Three planet gears turn on pins in a rotating carrier. The pins are held at one end, and this part has to hold the other end and keep the pins from coming out. Datum: the tops of the carrier's three posts.

- Posts: an M4 thread in each, on a 43 mm circle, midway between the planets.
- Pins: 8 mm h6, on a radius of 19.2 mm, standing 2.5 mm above the datum.
- The sun gear, 20.8 mm over its teeth, passes through the middle.
- Free room: 58 mm across and 7 mm high, including screw heads.
- Peak carrier torque 15.6 N m, at 750 rpm in grease.
- One per reducer, 400 reducers a year.

Each pin carries 15.6 / (3 x 0.0192) = 270 N at peak, and about half of that comes to the cover. A plain turned ring of C45, 54 mm across and 5 mm thick, is enough: 135 N on a hole 8 mm wide and 2.5 mm deep in contact is about 7 MPa.

The pin holes are blind and 3 mm deep. The pins enter by 2.5 mm, so the cover seats on the posts and not on the pins, and the 2 mm floor shuts them in without clips. The holes are 0.02 mm over the pins, so the cover goes on by hand.

The bore of 23 mm clears the sun's teeth by 1.1 mm all round. Countersunk M4 screws keep the heads inside the 5 mm thickness. Pin seats and screw holes are cut on the mill after turning.

The model, in CadQuery:

```python
"""Carrier cover. Origin: the axis on the outer face, where the screw heads lie; z runs toward the carrier, and the posts' tops lie at z = 5."""

import math
import cadquery as cq

LEAD_IN = 0.5  # chamfer at the edges of bore and rim
SLIP = 0.02  # added to the pin holes, so that the cover goes on by hand
FLOAT = 0.5  # between a pin's end and the floor of its hole
CLEARANCE = {3: 3.4, 4: 4.5, 5: 5.5, 6: 6.6}  # ISO 273 medium
PLANET_PIN = (8, 22)
PLANET_MODULE = 0.8
SUN_TEETH = 24
PLANET_TEETH = 24
PLANETS = 3
PLANET_ORBIT = PLANET_MODULE * (SUN_TEETH + PLANET_TEETH) / 2
RING_W = 14
CARRIER_D = 54
PLANET_ROOM_D = 23
POST_PCD = 43
COVER_T, COUNTERSINK_D = 5, 9.2
CARRIER_PIN_DEPTH = 5.5


def ring_of(pcd, count, start=0):
    return [(pcd / 2 * math.cos(a), pcd / 2 * math.sin(a)) for a in (math.radians(start + k * 360 / count) for k in range(count))]


PLANET_PLACES = ring_of(2 * PLANET_ORBIT, PLANETS)
POST_PLACES = ring_of(POST_PCD, PLANETS, 180 / PLANETS)
COVER_PIN_DEPTH = PLANET_PIN[1] - CARRIER_PIN_DEPTH - RING_W + FLOAT

cover = (
    cq.Workplane("XY")
    .circle(CARRIER_D / 2)
    .circle(PLANET_ROOM_D / 2)
    .extrude(COVER_T)
    .edges("%CIRCLE")
    .chamfer(LEAD_IN)
    .faces(">Z")
    .workplane(origin=(0, 0, COVER_T))
    .pushPoints(PLANET_PLACES)
    .hole(PLANET_PIN[0] + SLIP, COVER_PIN_DEPTH)
    .faces("<Z")
    .workplane(origin=(0, 0, 0))
    .pushPoints(POST_PLACES)
    .cskHole(CLEARANCE[4], COUNTERSINK_D, 90)
)

result = cover
```
